Every joint of a lift linkage needs a plain bearing. It sits in a steel boss 26 mm long, reamed to 25.00 mm after welding.

Most of the joints turn on a steel sleeve, 18.97 mm in diameter and 28 mm long, which is clamped between two steel faces. The links must swing freely between those faces with little side play, and the boss should not rub on them.

When the lift stalls, one joint carries up to 6 kN. Movement is slow and less than a full turn. Grease arrives from inside the sleeve, but mud and rain get at the ends, and some owners will forget to grease. A worn bearing must be replaceable without replacing the link. We need a hundred a year.

Slow swinging under load, with doubtful greasing, suits phosphor bronze on steel. At 6 kN, the pressure is 6,000 / (19.05 × 27.5) = 11.5 MPa, which is mild for it.

The length comes from the joint. At 27.5 the bush stands 0.75 out of each end of the boss, so bronze meets the side faces and the boss never does. It is 0.5 shorter than the sleeve, so the clamped faces cannot pinch it.

The outside is 25.06, a press of 0.06 in the reamed boss. That holds it without a screw and still lets it be pushed out when worn. Pressing closes the bore by about 0.05, so it is made 19.10 and ends at 19.05, with 0.08 of play on the sleeve.

The bush is turned and bored in one chucking, which keeps both diameters true to each other, then parted off. Small chamfers help it start in the boss.

The model, in CadQuery:

```python
"""Pivot bush."""

import cadquery as cq

BUSH_D = 25
BUSH_L = 27.5
PIN_D = 19.05
PRESS = 0.06
CLOSE_IN = 0.05
EDGE = 0.5

result = (
    cq.Workplane("XY")
    .circle((BUSH_D + PRESS) / 2)
    .circle((PIN_D + CLOSE_IN) / 2)
    .extrude(BUSH_L)
    .edges("%CIRCLE")
    .chamfer(EDGE)
)
```
